This is the middle section of a small steering servo's body. It holds the motor and must carry its heat, 3.2 W lasting, to the outside air. Heights are from its lower face, lengths from its centre.

- Outline 40.5 x 21 mm, height 21 mm, closed by a cover at each end.
- Motor: 17.0 mm across, upright, axis 10.25 mm toward one end, from 3.2 to 18.2 mm high.
- Circuit board: eight-sided, 38.3 x 18.8 x 1.0 mm, enters from below, top face at 1.7 mm, with 1.5 mm free above it.
- Gear deck: 38.4 x 18.9 mm, enters from above, underside at 18.2 mm.
- A sensor hangs under the deck at the other end and needs open space there.
- Four 2 mm screws pass right through on a 36.4 x 16.9 mm grid.
- Lead socket in the end wall away from the motor: 9.4 mm wide, top at 7.4 mm.
- Dry, dusty use; 10,000 a year.

Heat decides the material: aluminium, 6063 because it extrudes and anodises well. Motor seat, sensor space and screw ports all run straight through, so at 10,000 a year one extruded section gives most of the shape. Sawing, end milling and boring do the rest.

The motor seat is bored to 17.06 mm. The 0.03 mm of air round the can, over about 750 mm², costs some 5 K at 3.2 W. A wall of 1.4 mm parts the motor from the sensor's room.

The screw ports are 2.3 mm across and open inward through 1.8 mm slots, so the die needs no thin closed core for each.

Milled from above, the deck's seat is 38.5 x 19 mm and 2.8 mm deep, which leaves a 1 mm wall. From below, the board's seat ends at a 0.7 mm ledge that sets its height. A notch 9.5 mm wide and 7.5 mm high lets the lead socket in from below. The outer edges at both seams have 0.1 mm chamfers.

The part in build123d (millimetres):

```python
"""Middle case. z = 0 lies 3 mm below its lower face."""

import math
from typing import NamedTuple
from build123d import *

CASE_L = 40.5
CASE_W = 21.0
CASE_R = 1.8
Z_LOWER_SEAM, Z_UPPER_SEAM, SEAM_CHAMFER = 3.0, 24.0, 0.1
CASE_SCREW_GRID = (36.4, 16.9)
CASE_SCREW_CLEAR = 2.3
BAY_L, BAY_W, BAY_CORNER, BAY_R = 38.5, 19.0, 5.0, 5.5
BAY_LEDGE = 0.7


class Gear(NamedTuple):
    module: float
    teeth: int
    shift: float
    width: float
    backlash: float = 0.02

    @property
    def pitch_d(self):
        return self.module * self.teeth

    @property
    def tip_d(self):
        return self.pitch_d + 2 * self.module * (1 + self.shift)

    @property
    def root_d(self):
        return self.tip_d - 4.5 * self.module


MOTOR_PINION, WHEEL_A = Gear(0.3, 9, 0.35, 2.0), Gear(0.3, 51, -0.35, 1.2)  # the gears' centre distances place the motor
PINION_C, OUTPUT_WHEEL = Gear(0.5, 10, 0.35, 6.7, 0.01), Gear(0.5, 34, -0.35, 4.0, 0.01)
X_OUTPUT = CASE_L / 2 - 10.5
X_CENTRE = X_OUTPUT - (PINION_C.pitch_d + OUTPUT_WHEEL.pitch_d) / 2
X_MOTOR = X_CENTRE - (MOTOR_PINION.pitch_d + WHEEL_A.pitch_d) / 2
DECK_R = 4.5
Z_DECK_SEAT = 21.2
MOTOR_D, MOTOR_L, MOTOR_SEAT_D, MOTOR_SEAT_WALL = 17.0, 15.0, 17.06, 1.4
Z_MOTOR_REAR = Z_DECK_SEAT - MOTOR_L
PORT_SLOT_W = 1.8
CORNER_RECESS = 4.1
BOARD_T = 1.0
Z_BOARD = 3.7
Z_BOARD_TOP = Z_BOARD + BOARD_T
SOCKET_SIZE = (7.2, 9.4, 5.7)
PLUG_PLAY = 0.1
NOTCH_W, X_NOTCH, Z_NOTCH = SOCKET_SIZE[1] + PLUG_PLAY, 16.0, Z_BOARD_TOP + SOCKET_SIZE[2] + PLUG_PLAY
RIGHT, LEFT = (Align.MIN, Align.CENTER), (Align.MAX, Align.CENTER)
CASE_SCREWS = [(sx * CASE_SCREW_GRID[0] / 2, sy * CASE_SCREW_GRID[1] / 2) for sx in (-1, 1) for sy in (-1, 1)]


def level(z):
    return Plane.XY.offset(z)


def edges_at(part, z):
    return part.edges().filter_by(lambda edge: all(abs((edge @ t).Z - z) < 1e-4 for t in (0, 0.5, 1)))


def deck_seat(inset=0.0):
    with BuildSketch() as outline:
        RectangleRounded(BAY_L - 2 * inset, BAY_W - 2 * inset, DECK_R - inset)
    return outline.sketch


def bay_corners(inset):
    """The bay's eight corners, anticlockwise, and their radius."""
    x, y = BAY_L / 2 - inset, BAY_W / 2 - inset
    cut = BAY_CORNER - inset * (2 - math.sqrt(2))
    half = [(x, cut - y), (x, y - cut), (x - cut, y), (cut - x, y)]
    return half + [(-px, -py) for px, py in half], BAY_R - inset


def bay(inset=0.0):
    corners, radius = bay_corners(inset)
    with BuildSketch() as outline:
        Polygon(*corners, align=None)
        fillet(outline.vertices(), radius)
    return outline.sketch


def case_profile(motor_seat_d):
    """The extruded section: a ring round the motor, a room for the electronics and four open screw ports."""
    with BuildSketch() as profile:
        RectangleRounded(CASE_L, CASE_W, CASE_R)
        with BuildSketch(mode=Mode.SUBTRACT) as room:
            add(bay(BAY_LEDGE))
            with Locations((X_MOTOR, 0)):
                Circle(MOTOR_D / 2 + MOTOR_SEAT_WALL, mode=Mode.SUBTRACT)
                Rectangle(CASE_L, CASE_W, align=LEFT, mode=Mode.SUBTRACT)
            fillet(room.vertices().sort_by(Axis.X)[:2], 1.0)
        with Locations((X_MOTOR, 0)):
            Circle(motor_seat_d / 2, mode=Mode.SUBTRACT)
        for x, y in CASE_SCREWS:
            with Locations(Location((x, y), math.degrees(math.atan2(-y, -math.copysign(y, x))))):
                Circle(CASE_SCREW_CLEAR / 2, mode=Mode.SUBTRACT)
                Rectangle(CORNER_RECESS, PORT_SLOT_W, align=RIGHT, mode=Mode.SUBTRACT)
    return profile.sketch


with BuildPart() as case:
    with BuildSketch(level(Z_LOWER_SEAM)):
        add(case_profile(MOTOR_SEAT_D))
    extrude(amount=Z_UPPER_SEAM - Z_LOWER_SEAM)
    for face in case.faces().filter_by(Plane.XY):
        chamfer(edges_at(case, face.center().Z).filter_by(lambda e: face.outer_wire().distance_to(e @ 0.5) < 1e-4), SEAM_CHAMFER)

    # Seats for deck and board, headroom over the board and the notch for the socket
    for outline, z_from, z_to in ((deck_seat(), Z_DECK_SEAT, Z_UPPER_SEAM), (bay(), Z_LOWER_SEAM, Z_BOARD_TOP), (bay(BAY_LEDGE), Z_BOARD_TOP, Z_MOTOR_REAR)):
        with BuildSketch(level(z_from)):
            add(outline)
        extrude(amount=z_to - z_from, mode=Mode.SUBTRACT)
    with BuildSketch(level(Z_LOWER_SEAM)):
        with Locations((X_NOTCH, 0)):
            Rectangle(CASE_L / 2, NOTCH_W, align=RIGHT)
    extrude(amount=Z_NOTCH - Z_LOWER_SEAM, mode=Mode.SUBTRACT)

result = case.part
```
